We need the horizontal plate that a servo motor hangs from, shaft upward, at the back of a belt-driven filler. Sixty a year.

The servo has a 130 mm pilot and four M10 threads on a 165 mm circle, at 45 degrees to the machine's axis. Its face is the height datum. The motor weighs 17.5 kg. Its belt runs 50 mm above the face and pulls forward with up to 700 N from torque.

An upright steel plate, 186 mm wide and 10 mm thick, supports the front end; its front face is 153.7 mm ahead of the shaft. Two 5 mm side gussets, with outer faces 98 mm either side of the shaft, run back from it to 113 mm behind the shaft. A sheet tray passes over everything 12 mm above the servo's face, and nothing may touch it. The whole support slides to tension the belt. Indoors, dusty.

Only 12 mm lies between the servo's face and the tray, and the screw heads must fit in that too. So the plate is 10 mm thick with countersunk M10 screws, which leaves 2 mm free.

It is S235, the same as the steel upright and gussets it is welded to, laser-cut to 196 × 270 mm. The width reaches the gussets' outer faces. The length starts at the upright's front face and passes the gussets' rear ends by 3 mm, which leaves room for a weld.

The belt's pull at 50 mm gives 700 × 0.05 = 35 N m. Beside the pilot hole 65.7 mm of plate remains, so the stress is 35,000 / (65.7 × 10² / 6) = 32 MPa before the gussets help.

The pilot hole is 130.3 mm, so the motor still enters after welding and painting. The screw holes are 11 mm.

The part in CadQuery (millimetres):

```python
"""Motor plate."""

import math
import cadquery as cq

PLATE_T = 10
SPINDLE_Y = -345
BELT_C = 611.66
SERVO_Y = SPINDLE_Y + BELT_C
BRACKET_X = 98
BRACKET_FRONT = 113
BRACKET_REAR = 383
SERVO_PILOT = 130
SERVO_PCD = 165
SERVO_BOLTS = [(SERVO_PCD / 2 * math.cos(a), SERVO_PCD / 2 * math.sin(a)) for a in map(math.radians, range(45, 360, 90))]
CLEAR = {3: 3.4, 4: 4.5, 5: 5.5, 6: 6.6, 8: 9, 10: 11, 12: 13.5}
SUNK_HEAD = 2.24

plate = (
    cq.Workplane("XY")
    .moveTo(0, (BRACKET_FRONT + BRACKET_REAR) / 2 - SERVO_Y)
    .rect(2 * BRACKET_X, BRACKET_REAR - BRACKET_FRONT)
    .moveTo(0, 0)
    .circle(SERVO_PILOT / 2 + 0.15)
    .extrude(PLATE_T)
    # Countersinks for ISO 10642 heads.
    .faces(">Z")
    .workplane(origin=(0, 0, PLATE_T))
    .pushPoints(SERVO_BOLTS)
    .cskHole(CLEAR[10], SUNK_HEAD * 10, 90)
)

result = plate
```
